- Short front member of a competition robot's bumper ring, one each side of a sensing plate. Four a year.
- Datum: the inner face of the ring's side rail, a 20 mm square aluminium tube. All distances run inboard from it.
- The outer end meets that face, with top and bottom flush.
- A 20 mm square aluminium horn from the chassis meets the back face between 116 and 136 mm.
- A flat corner plate lies on top, with Ø3.8 holes on the centreline at 14 and 36 mm.
- A foam pad covers the front and the underside from 0 to 112 mm.
- The sensing plate's edge is at 156 mm and mustn't be touched.
- Load: a steady 250 N push rearward, anywhere along it.
- Indoor use, with frequent knocks.

The push is worst midway between the side rail and the horn: 250 N x 126 mm / 4 = 7.9 N m. A 20 x 20 x 1.5 tube has a section modulus of 637 mm³, so it sees 12 MPa. That is little even for 6063-T6 softened by welding, and the tube matches both neighbours in height and alloy.

I saw it square at both ends, 151 mm long. It then runs 15 mm past the horn, which leaves room for a weld on that side, and stops 5 mm short of the sensing plate.

The corner plate takes two thread-forming 3.5 mm screws. Their Ø2.7 pilot holes go through the top wall only, at 14 and 36 mm, so the front and underside stay plain for the foam.

CAD program (CadQuery, mm):

```python
"""Front stub, drawn for the robot's left.

x runs outboard from the robot's centreline, so the side rail's inner face, the brief's datum, lies at x = 272; y runs rearward and z up from the tube's own axis.
"""

import cadquery as cq

PILOT = {2.9: 2.3, 3.5: 2.7}
TUBE, TUBE_WALL = 20, 1.5
HALF = TUBE / 2
RING_X = 282
STUB_START = 121
GUSSET_HOLES = (24, 46)


result = (
    cq.Workplane("YZ", origin=(STUB_START, 0, 0))
    .rect(TUBE, TUBE)
    .rect(TUBE - 2 * TUBE_WALL, TUBE - 2 * TUBE_WALL)
    .extrude(RING_X - HALF - STUB_START)
    .copyWorkplane(cq.Workplane("XY", origin=(RING_X, 0, HALF)))
    .pushPoints([(-s, 0) for s in GUSSET_HOLES])
    .hole(PILOT[3.5], HALF)
)
```
